Design the finger for a three-jaw gripper that picks up collared pins. Datum: centre of the jaw's top face, x outwards, z up, jaws shut. The pin's axis is then at x −20.3.

- Jaw: top face 8 mm wide, from x −10.5 to 10.5. M4 threads at x ±6, and a cross groove 3 mm wide and 2 deep at x 0. The jaw opens 4 mm.
- Two more fingers work at 120° to this one and must not touch it when shut.
- Work: a 10 mm pin with a collar 12 mm across and 3 high, held so that it cannot slip endways; also plain pins up to 15 mm.
- At least 0.5 mm of closing travel must remain on the 10 mm pin, before play and bending are counted.
- The fitter sets all three fingers true on a gauge pin.
- Load: up to 220 N outwards, 20 mm above the jaw, once a second.
- Height limit: z 30. Dry indoor use.
- 15,000 a year.

An L reaches from the jaw to the pin: a foot 4.5 mm thick under two M4 screws, and an upright 23 mm high.

The gripping face is a hollow 12 mm across, flatter than the 10 mm pin, which therefore bears on the face and not on its edges. It meets that pin with 0.6 mm of travel left. A groove 4.5 mm high takes the collar with 0.1 mm to spare behind it.

The wall behind the groove is the weak section, 2.0 mm in the middle and 3.1 mm at the flanks. It bends to 220 × 6.8/5.1 = 290 MPa, and more in the corners, which are rounded to 0.7 mm. So the finger is stainless 420, milled from bar and hardened. Sole, gripping face and groove are ground, and the finger is passivated.

A tenon 2.88 mm wide places it in the jaw's groove. Its 0.12 mm of play allows setting on the gauge pin.

The model, in FreeCAD:

```python
"""Finger. Origin: the sole, at the tenon; the shut gripper's axis lies at x = -JAW_R."""

import FreeCAD as App
import Part
from FreeCAD import Vector

PLAY = 0.06  # margin for picking the edges to be broken
LEAD_IN = 0.3
CLEARANCE_HOLE = {3: 3.4, 4: 4.5, 5: 5.5}
JAW_L = 21
JAW_W = 8
JAW_R = 20.3  # from the axis to the middle of a shut jaw
KEY_W = 3
FINGER_M, FINGER_PITCH = 4, 12
FINGER_H, FOOT_T, FINGER_FILLET, FINGER_EDGE = 23, 4.5, 2, 0.2
FINGER_FRONT_R, FINGER_BACK_R = 3.1, 7.5  # from the axis, when shut
GRIP_D, COLLAR_D, COLLAR_Z, COLLAR_H = 10, 12, 12.5, 4.5
GRIP_RESERVE = 0.6  # closing stroke left to each jaw as it meets the pin; play and bending take up 0.2 of it
GRIP_R = GRIP_D / 2 - GRIP_RESERVE  # from the axis to the bottom of a shut finger's hollow
HOLLOW_D, TIP_LEAD = 12, 0.5  # flatter than the pin, which so bears on the face and not on its edges
GROOVE_D, GROOVE_FILLET, COLLAR_ROOM = 16, 0.7, 0.1  # the collar's groove is flatter still, for an even wall behind it
HOLLOW_X = GRIP_R - HOLLOW_D / 2 - JAW_R
GROOVE_X = COLLAR_D / 2 + COLLAR_ROOM - GRIP_RESERVE - GROOVE_D / 2 - JAW_R
TENON_W, TENON_L, TENON_H = KEY_W - 0.12, 3, 1.2  # it stands in the jaw's cross groove
UP = Vector(0, 0, 1)

front, back = FINGER_FRONT_R - JAW_R, FINGER_BACK_R - JAW_R
corners = [(front, 0), (JAW_L / 2, 0), (JAW_L / 2, FOOT_T), (back, FOOT_T), (back, FINGER_H), (front, FINGER_H), (front, 0)]
side = Part.Face(Part.makePolygon([Vector(x, -JAW_W / 2, z) for x, z in corners]))
finger = side.extrude(Vector(0, JAW_W, 0))
inner = [e for e in finger.Edges if e.CenterOfMass.distanceToPoint(Vector(back, 0, FOOT_T)) < PLAY]
finger = finger.makeFillet(FINGER_FILLET, inner)

# Broken edges on both flanks, down the back, along the foot and at the heel
rims = [e for e in finger.Edges if abs(e.CenterOfMass.y) > JAW_W / 2 - PLAY]
finger = finger.makeChamfer(
    FINGER_EDGE,
    [e for e in rims if e.CenterOfMass.x > front + PLAY and PLAY < e.CenterOfMass.z < FINGER_H - PLAY],
)

# Hollow gripping face, with a lead-in at the tip; the half turn keeps the seam off the finger
hollow = Part.makeCylinder(HOLLOW_D / 2, FINGER_H, Vector(HOLLOW_X, 0, 0))
lead = Part.makeCone(HOLLOW_D / 2, HOLLOW_D / 2 + TIP_LEAD, TIP_LEAD, Vector(HOLLOW_X, 0, FINGER_H - TIP_LEAD))
for tool in (hollow, lead):
    finger = finger.cut(tool.rotated(Vector(HOLLOW_X, 0, 0), UP, 180))

# Groove for the work's collar; each grip bends the wall behind it, to 530 MPa at most in the round, ground corners
groove = Part.makeCylinder(GROOVE_D / 2, COLLAR_H, Vector(GROOVE_X, 0, COLLAR_Z))
groove = groove.makeFillet(GROOVE_FILLET, [e for e in groove.Edges if isinstance(e.Curve, Part.Circle)])
finger = finger.cut(groove.rotated(Vector(GROOVE_X, 0, 0), UP, 180))

for x in (-FINGER_PITCH / 2, FINGER_PITCH / 2):
    finger = finger.cut(Part.makeCylinder(CLEARANCE_HOLE[FINGER_M] / 2, FINGER_H, Vector(x, 0, 0)))

# The tenon places the finger; its play lets the three be set true on a gauge pin
tenon = Part.makeBox(TENON_W, TENON_L, TENON_H, Vector(-TENON_W / 2, -TENON_L / 2, -TENON_H))
tenon = tenon.makeChamfer(LEAD_IN, [e for e in tenon.Edges if e.CenterOfMass.z < -TENON_H + PLAY])

result = finger.fuse(tenon).removeSplitter()
Part.show(result)
```
